A drone's folding arm is rooted in its body by a short inner member, which carries the hinge and lets the power leads through. Distances run outward from its inner end.

- Two body clamps, bored 35 mm and 13 mm wide, centred at 10 and 86 mm.
- A vertical 4 mm dowel enters from above and another from below at 10 mm, to set the arm upright.
- The hinge half has a socket of 35.2 mm bore, 38 mm deep, with its seat at 154 mm. An M3 bolt crosses it at 140 mm, turned 12 degrees anticlockwise from level as seen from the outer end.
- Two 4.5 mm leads and one of 2.5 mm pass through lengthwise.
- Load: 157 N upward, 424 mm beyond the outer clamp's outer face. The arm should bend little, as the flight controller feels it.
- Outdoors, with pesticide mist.
- 600 a year.

The worst section is at the outer clamp's face: 157 N x 0.424 m = 67 N m. A drawn 6061-T6 tube of 35 x 1.5 mm has a section modulus of 1,268 mm³, so it sees 52 MPa, well below its yield of about 240. Carbon tube would be lighter but dearer. The 32 mm bore leaves the leads loose.

The tube is sawn to 154 mm, so it bottoms in the hinge socket. That leaves 0.1 mm all round for epoxy. The cross hole is 3.1 mm, through both walls and 14 mm from the end. It lies near the level of the tube's axis, where bending stress is low, and pins the joint should the bond fail.

The dowel hole is 4.1 mm through both walls at 10 mm, close to the inner end, where the bending moment is small. The tube is deburred for the leads and anodised except where it is bonded.

The part in build123d (millimetres):

```python
"""Stub tube: z runs outward from its inner end and +x points down.

HINGE_R, CLAMP_RS and STUB_FROM count from the drone's centre, ROOT_SEAT and ROOT_BOLT from the hinge's joint face.
"""

from build123d import *

HINGE_R = 308
TUBE_D, TUBE_BORE = 35, 32  # drawn tube 35 x 1.5, the wall
CLAMP_RS = (144, 220)
STUB_FROM = 134
KEY_HOLE = 4.1
FOLD_SKEW = 12  # the hinge and its cross bolt lean, so that what hangs from the arm folds clear of the drone's legs
ROOT_SEAT = -20
ROOT_BOLT = -34
STUB_L = HINGE_R + ROOT_SEAT - STUB_FROM


def ring(outer, inner, height):
    with BuildPart() as part:
        with BuildSketch():
            Circle(outer / 2)
            Circle(inner / 2, mode=Mode.SUBTRACT)
        extrude(amount=height)
    return part.part


with BuildPart() as tube:
    add(ring(TUBE_D, TUBE_BORE, STUB_L))
    with Locations(Pos(0, 0, HINGE_R + ROOT_BOLT - STUB_FROM) * Rot(0, 0, FOLD_SKEW) * Rot(90, 0, 0)):
        Cylinder(1.55, 2 * TUBE_D, mode=Mode.SUBTRACT)
    with Locations(Location((0, 0, CLAMP_RS[0] - STUB_FROM), (0, 90, 0))):
        Cylinder(KEY_HOLE / 2, 2 * TUBE_D, mode=Mode.SUBTRACT)

result = tube.part
```
